Under a robot's forearm is an opening through which fitters reach two motors. It needs a cover that comes off with a hand tool. Sizes are from the opening's centre, u along the forearm and v across.
- Opening: 228 × 152 mm, corner radius 50 mm, in a flat pad of 266 × 198 mm with corners of 51 mm.
- M5 threads at (±96, ±80) and (0, ±88) mm.
- The motors lie about 55 mm inside the pad's face.
- The forearm also rolls over, so the cover may face up, down or sideways. It carries only its own weight and stray knocks.
- Coolant splashes and dust.
- The line takes 300 a year.

The pad is flat and the motors lie well inside it, so I keep the cover a plain flat sheet. At 264 × 196 mm with 50 mm corners, it stays 1 mm inside the pad's edge all round, so no rim catches on work or cables. It overlaps the opening by 18 mm at the ends and 22 mm at the sides.

Six 5.5 mm holes match the threads. The middle pair holds the long edges down between the corners. Mild steel 2.28 mm thick takes a knock without denting into the motors, and a coat of paint keeps the coolant from rusting it. Paint doesn't seal the joint, though: with nothing between sheet and pad, coolant and dust would creep in, most easily at the ends, where the screws are 160 mm apart. So the cover is put on with a 3 mm bead of silicone liquid gasket, laid on the pad all round the opening and inside the screws, where at least 9 mm of land is free. The bead still holds the sheet when the screws are out; a scraper pushed in under the edge frees it and cleans the pad, and the bead is laid anew each time the cover has been off. Outline and holes are laser-cut together, since 300 a year would not repay a press tool.

CAD program (build123d, mm):

```python
"""Belly cover. The opening's centre is at x = 402, y = 0, with x along the forearm; the face on the pad is at z = 0."""

import math
from functools import cache
from build123d import *

X, Y, Z = Vector(1, 0, 0), Vector(0, 1, 0), Vector(0, 0, 1)
CLEAR = {3: 3.4, 4: 4.5, 5: 5.5, 6: 6.6, 8: 9, 10: 11, 12: 13.5, 16: 17.5, 20: 24}
BELLY_X = 402
BELLY_SIZE = (264, 196, 2.28)
BELLY_SCREWS = [(BELLY_X + x, s * y) for x, y in ((-96, 80), (0, 88), (96, 80)) for s in (1, -1)]  # inside them, a 3 mm bead of silicone liquid gasket seals the cover to the pad


def plane(at, up):
    """A plane at a point, with its x along the robot's x where it can be."""
    return Plane(at, x_dir=Y if abs(up.X) > 0.9 else X - up * up.X, z_dir=up)


def rod(at, way, d, long):
    return Solid.make_cylinder(d / 2, long, plane(at, way))


def outline(points):
    """A closed outline through (u, v), with a corner rounded where a radius follows; a list among the points is a smooth run."""
    runs = []
    for k, p in enumerate(points):
        if isinstance(p, (list, Edge)):
            runs.append(Edge.make_spline([Vector(*q) for q in p]) if isinstance(p, list) else p)
        elif len(p) == 3:
            here = Vector(*p[:2])
            end = lambda q, last: q @ last if isinstance(q, Edge) else Vector(*(q[-last] if isinstance(q, list) else q)[:2])
            a, b = ((q - here).normalized() for q in (end(points[k - 1], 1), end(points[(k + 1) % len(points)], 0)))
            half = math.radians(a.get_angle(b)) / 2
            back = p[2] / math.tan(half)
            runs.append(Edge.make_three_point_arc(here + a * back, here + (a + b).normalized() * (p[2] / math.sin(half) - p[2]), here + b * back))
        else:
            runs.append(Vector(*p))
    ends = [(r, r) if isinstance(r, Vector) else (r @ 0, r @ 1) for r in runs]
    edges = []
    for k, run in enumerate(runs):
        edges += [] if isinstance(run, Vector) else [run]
        if (ends[k][1] - (start := ends[(k + 1) % len(runs)][0])).length > 1e-5:
            edges.append(Edge.make_line(ends[k][1], start))
    return Face(Wire(edges))


def oblong(long, wide, corner, at=(0, 0)):
    return outline([(at[0] + sx * long / 2, at[1] + sy * wide / 2, corner) for sx, sy in ((1, 1), (-1, 1), (-1, -1), (1, -1))])


def prism(face, on, high):
    return Solid.extrude(on * face, on.z_dir * high)


def turned(points, on=Plane.XY):
    """A profile of (radius, height) turned about a plane's z."""
    return Solid.revolve(Plane(on.origin, x_dir=on.x_dir, z_dir=-on.y_dir) * outline(points), 360, Axis(on.origin, on.z_dir))


def seat_room(seat):
    return prism(oblong(*seat.size), plane(seat.at, seat.up), seat.high) if isinstance(seat.size, tuple) else rod(seat.at, seat.up, seat.size, seat.high)


def hole_room(hole):
    """A hole with its thread at the major diameter; it starts 0.5 outside the face."""
    steps = [(hole.thread[0] / 2, -0.5), (hole.thread[0] / 2, hole.thread[2]), (hole.d / 2, hole.thread[2])] if hole.thread else [(hole.d / 2, -0.5)]
    if hole.sunk:
        steps = [(hole.sunk / 2 + 0.5, -0.5), (hole.d / 2, (hole.sunk - hole.d) / 2)]
    point = 0 if hole.kind == "flat" else hole.d / 2 * math.tan(math.radians(31))
    return turned([(0, -0.5), *steps, (hole.d / 2, hole.deep), (0, hole.deep + point)], plane(hole.at, hole.way))


def machine(seats=(), holes=()):
    """Cuts seats and holes from the part that is being built."""
    for seat in seats:
        add(seat_room(seat), mode=Mode.SUBTRACT)
    for flat in (True, False):
        if rooms := [hole_room(h) for h in holes if (h.kind == "flat") == flat]:
            add(rooms, mode=Mode.SUBTRACT)


def plate(face, thick, holes=()):
    with BuildPart() as part:
        extrude(face, thick, dir=Z)
        machine(holes=holes)
    return part.part


def pierced(face, *groups):
    """A blank with round holes: each group is a diameter and its places."""
    with BuildSketch(mode=Mode.PRIVATE) as blank:
        add(face)
        for d, places in groups:
            with Locations(*places):
                Circle(d / 2, mode=Mode.SUBTRACT)
    return blank.face()


def belly_blank():
    return pierced(oblong(*BELLY_SIZE[:2], 50, (BELLY_X, 0)), (CLEAR[5], BELLY_SCREWS))


@cache
def make_belly_cover():
    return plate(belly_blank(), BELLY_SIZE[2])


result = make_belly_cover()
```
